This foot carries a robot arm on a 20 mm table plate, indoors, and 1,000 are needed a year; it takes 200 Nm of tilting or twisting moment at peak. Measured from the table face and the vertical axis, the plate offers four M10 threads on a 148 mm circle and two 6 mm pins 170 mm apart, at 45° to the bolts, and ends 96 mm to one side of the axis. On top, at 60.2 mm, sits a 114 mm joint flange with a 54 mm pilot and, on a 96 mm circle, a 4 mm dowel at 90° from the pins' line and eight M5 screws (45°, 75°, 105° and 135° from it, and opposite), which reach 8 mm down; a 10 mm cable enters sideways, on the dowel's side, by an M20 × 1.5 gland 19 mm up, its earth wire needs an M4 screw inside, and a 159 mm plate, notched round the bolts, closes the underside with four M3 screws on a 114 mm circle, at the bolts' angles.

The foot must spread a 96 mm screw circle to a 148 mm one and leave its inside free for the cable. At 1,000 a year a permanent mould pays, so it is a hollow A356 gravity casting with machined faces.

- The flank widens from about 115 mm to 180 mm, within the plate's 96 mm limit.
- The top is 14 mm thick. The M5 threads are 9.5 mm deep with drilled ends at 11.1 mm, so they stay blind.
- Four scoops let a key reach the M10 heads from above. Their seats are 12 mm thick, and walls of 7 to 9 mm part them from the hollow.
- The worst bolt pull is 200 / (2 × 0.074) = 1.35 kN, which is light for M10.
- A flat pad, 87 mm from the axis, gives the gland a square seat.
- The earth screw sits on the bare ceiling, since paint would insulate it.
- The closing plate lies in a 4 mm recess, so it never touches the table.

The part in FreeCAD (millimetres):

```python
"""Base."""

import FreeCAD as App
import Part
from FreeCAD import Vector
from math import acos, cos, degrees, radians, sin, sqrt, tan

SHOULDER_HEIGHT = 145.2
NECK_D, PORT_Z, FLANGE_T = 114, 85, 8
PILOT_D, PORT_PCD, PORT_SCREW, DOWEL = 54, 96, (5, 16), (4, 10)
PORT_ANGLES, DOWEL_ANGLE = (45, 75, 105, 135, 225, 255, 285, 315), 90
PILOT_DEPTH = 5
LEAD_IN = 0.5
CORE_DRAFT = 1.5
PITCH = {3: 0.5, 4: 0.7, 5: 0.8}
BASE_H = SHOULDER_HEIGHT - PORT_Z
BASE_D, BASE_SKIRT, BASE_WALL, BASE_TOP_T = 180, 6, 5, 14
BOLT_PCD, BOLT_SEAT, BOLT_PAD_D, SCALLOP_D, BASE_PIN_R = 148, 12, 26, 46, 85
BOLT_HOLE_D = 11
GLAND_Y, GLAND_Z, GLAND_PAD_W, EARTH_SCREW = 87, 19, 32, (47, 165)
BASE_COVER_D = 159
BASE_COVER_PCD = 114
BASE_RECESS = 4
UP, DOWN = Vector(0, 0, 1), Vector(0, 0, -1)


def polar(r, angle, z=0):
    return Vector(r * cos(radians(angle)), r * sin(radians(angle)), z)


def spaced(count, start=0.5):
    """Evenly spaced angles; the first lies at that part of a step."""
    return [360 * (k + start) / count for k in range(count)]


def circle_of(pcd, angles, z=0):
    return [polar(pcd / 2, angle, z) for angle in angles]


def line(a, b):
    return Part.LineSegment(a, b).toShape()


def arc(a, b, c):
    return Part.Arc(a, b, c).toShape()


def rounded(corners, rounds):
    """A closed wire through the corners; rounds gives {corner's number: radius}."""
    ends, arcs = [], {}
    for k, corner in enumerate(corners):
        if k not in rounds:
            ends.append((corner, corner))
            continue
        radius = rounds[k]
        back = (corners[k - 1] - corner).normalize()
        ahead = (corners[(k + 1) % len(corners)] - corner).normalize()
        half = back.getAngle(ahead) / 2
        a = corner + back * (radius / tan(half))
        b = corner + ahead * (radius / tan(half))
        middle = corner + (back + ahead).normalize() * (radius / sin(half) - radius)
        ends.append((a, b))
        arcs[k] = arc(a, middle, b)
    edges = []
    for k in range(len(corners)):
        edges.append(line(ends[k - 1][1], ends[k][0]))
        if k in arcs:
            edges.append(arcs[k])
    return Part.Wire(edges)


def turned(wire):
    return Part.Face(wire).revolve(Vector(0, 0, 0), UP, 360)


def half_section(profile, rounds):
    """A closed half section (r, z) to revolve about z; rounds gives {corner's number: radius}."""
    return rounded([Vector(r, 0, z) for r, z in profile], rounds)


def sink(d, depth, place, into=DOWN):
    """A hole into the face at that place."""
    return Part.makeCylinder(d / 2, depth, place, into)


def tap_drill_depth(m, depth):
    return depth + 2 * PITCH[m]


def blind_thread(m, depth, place, into=DOWN):
    return [sink(m, depth, place, into),
            sink(m - PITCH[m], tap_drill_depth(m, depth), place, into)]


def joint_face(z):
    """The face that takes an output flange or a link ring: pilot bore, eight threads and a dowel hole"""
    holes = [sink(PILOT_D, PILOT_DEPTH, Vector(0, 0, z)),
             Part.makeCone(PILOT_D / 2 - 0.1, PILOT_D / 2 + LEAD_IN + 0.1, LEAD_IN + 0.2,
                           Vector(0, 0, z - LEAD_IN - 0.1))]
    for place in circle_of(PORT_PCD, PORT_ANGLES, z):
        holes += blind_thread(PORT_SCREW[0], PORT_SCREW[1] - FLANGE_T + 1.5, place)
    place = polar(PORT_PCD / 2, DOWEL_ANGLE, z)
    holes.append(sink(DOWEL[0], DOWEL[1] / 2 + 0.5, place))
    holes.append(sink(DOWEL[0] - 0.2, DOWEL[1] / 2 + 1.5, place))
    return holes


def base_cone():
    """The cast cone, its hollow flank rounded into the skirt"""
    top, foot, radius = NECK_D / 2 + 0.5, BASE_D / 2, 5
    low, corner = Vector(foot + 0.1, 0, -2), Vector(foot - 0.3, 0, BASE_SKIRT)
    middle = Vector((foot + top) / 2 - 1.5, 0, (BASE_H + BASE_SKIRT) / 2)
    high = Vector(top, 0, BASE_H)
    flank = arc(corner, middle, high).Curve
    # the round touches the skirt's line and the outside of the flank's circle
    along = (corner - low).normalize()
    start = low + Vector(-along.z, 0, along.x) * radius
    away = start - flank.Center
    b = away.dot(along)
    t = -b - sqrt(b ** 2 - away.dot(away) + (flank.Radius + radius) ** 2)
    centre = start + along * t
    a = low + along * t
    c = centre + (flank.Center - centre).normalize() * radius
    between = centre + ((a - centre) + (c - centre)).normalize() * radius
    neck, axis_top, axis_low = Vector(top - 1, 0, BASE_H + 2), Vector(0, 0, BASE_H + 2), Vector(0, 0, -2)
    return turned(Part.Wire([line(low, a), arc(a, between, c), arc(c, middle, high), line(high, neck),
                             line(neck, axis_top), line(axis_top, axis_low), line(axis_low, low)]))


def base_blank():
    """The cast cone with its scallops and the gland's pad"""
    foot = BASE_D / 2
    pad_w, pad_h = GLAND_PAD_W + 2, GLAND_Z + GLAND_PAD_W / 2
    pad_top = pad_w / 2 - pad_h / tan(radians(87))
    y = foot - 27
    pad = rounded([Vector(-pad_w / 2, y, 0), Vector(pad_w / 2, y, 0), Vector(pad_top, y, pad_h), Vector(-pad_top, y, pad_h)],
                  {2: GLAND_PAD_W / 2 - 2, 3: GLAND_PAD_W / 2 - 2})
    blank = base_cone().fuse(Part.Face(pad).extrude(Vector(0, 32, 0)))
    blank = blank.common(Part.makeBox(2 * BASE_D, BASE_D + GLAND_Y, BASE_H, Vector(-BASE_D, -BASE_D, 0)))
    for place in circle_of(BOLT_PCD - BOLT_PAD_D + SCALLOP_D, spaced(4), BOLT_SEAT + 1):
        blank = blank.cut(Part.makeCone(SCALLOP_D / 2, SCALLOP_D / 2 + BASE_H * tan(radians(CORE_DRAFT)), BASE_H, place))
    return blank.cut(base_room())


def base_cover_outline(gap, corner, z):
    rim, bite, bolt_r = BASE_COVER_D / 2 + gap, BOLT_PAD_D / 2 - gap, BOLT_PCD / 2 + 1
    r = rim - corner
    turn = degrees(acos((r ** 2 + bolt_r ** 2 - (bite + corner) ** 2) / (2 * r * bolt_r)))
    edges = []
    for angle in spaced(4):
        bolt = polar(bolt_r, angle, z)
        c1, c2 = polar(r, angle - turn, z), polar(r, angle + turn, z)
        p1, p4 = polar(rim, angle - turn, z), polar(rim, angle + turn, z)
        p2 = bolt + (c1 - bolt).normalize() * bite
        p3 = bolt + (c2 - bolt).normalize() * bite
        edges += [arc(p1, c1 + ((p1 - c1) + (p2 - c1)).normalize() * corner, p2),
                  arc(p2, polar(bolt_r - bite, angle, z), p3),
                  arc(p3, c2 + ((p3 - c2) + (p4 - c2)).normalize() * corner, p4),
                  arc(p4, polar(rim, angle + 45, z), polar(rim, angle + 90 - turn, z))]
    return Part.Wire(edges)


def bolt_rib(grow, z):
    r = SCALLOP_D / 2 + BASE_WALL + grow
    middle = (BOLT_PCD - BOLT_PAD_D + SCALLOP_D) / 2
    near, far = middle - 4, middle + 4
    return Part.Wire([line(Vector(near, -r, z), Vector(far, -r, z)),
                      arc(Vector(far, -r, z), Vector(far + r, 0, z), Vector(far, r, z)),
                      line(Vector(far, r, z), Vector(near, r, z)),
                      arc(Vector(near, r, z), Vector(near - r, 0, z), Vector(near, -r, z))])


def gland_rib(grow, z):
    x, y, depth = GLAND_PAD_W / 2 + grow, GLAND_Y + 4, 16 + grow
    corners = [Vector(-x, y - depth, z), Vector(x, y - depth, z), Vector(x, y + depth, z), Vector(-x, y + depth, z)]
    return rounded(corners, {k: 4 + grow for k in range(4)})


def base_room():
    """The hollow under the top, and four pockets between the bolts' ribs"""
    ceiling, hub = BASE_H - BASE_TOP_T, PORT_PCD / 2 - 8
    room = turned(half_section([(0, -3), (BASE_COVER_D / 2 - 2.5, -3), (BASE_COVER_D / 2 - 3, 14), (59, ceiling), (0, ceiling)], {3: 4}))
    grow = BASE_H * tan(radians(CORE_DRAFT))
    rib = Part.makeLoft([bolt_rib(0, -3), bolt_rib(grow, BASE_H - 3)], True, True)
    for angle in spaced(4):
        room = room.cut(rib.rotated(Vector(0, 0, 0), UP, angle))
    room = room.cut(Part.makeLoft([gland_rib(0, -3), gland_rib(grow, BASE_H - 3)], True, True))
    room = room.fuse(turned(half_section(
        [(0, ceiling - 1), (hub, ceiling - 1), (hub - 3, BASE_H - PILOT_DEPTH - 3), (PILOT_D / 2 - 4, BASE_H - PILOT_DEPTH - 3),
         (PILOT_D / 2 - 4.5, BASE_H + 3), (0, BASE_H + 3)], {2: 3})))
    grow = (BASE_RECESS + 3) * tan(radians(3))
    recess = Part.makeLoft([base_cover_outline(0.5, 2, BASE_RECESS), base_cover_outline(0.5 + grow, 2 + grow, -3)], True, True)
    return room.fuse(recess).removeSplitter()


holes = joint_face(BASE_H)
for place in circle_of(BOLT_PCD, spaced(4), BOLT_SEAT + 1):
    holes.append(sink(22, 1, place))
    holes.append(sink(BOLT_HOLE_D, BOLT_SEAT + 1, place))
holes.append(sink(20, 22, Vector(0, GLAND_Y, GLAND_Z), Vector(0, -1, 0)))  # M20 x 1.5
holes += blind_thread(4, 9, polar(*EARTH_SCREW, BASE_H - BASE_TOP_T), UP)  # on the bare ceiling
for place in circle_of(2 * BASE_PIN_R, (0, 180)):
    holes.append(sink(6.1, 7, place, UP))
for place in circle_of(BASE_COVER_PCD, spaced(4), BASE_RECESS):
    holes += blind_thread(3, 6, place, UP)

part = base_blank()
for hole in holes:
    part = part.cut(hole)

result = part.removeSplitter()
Part.show(result)
```
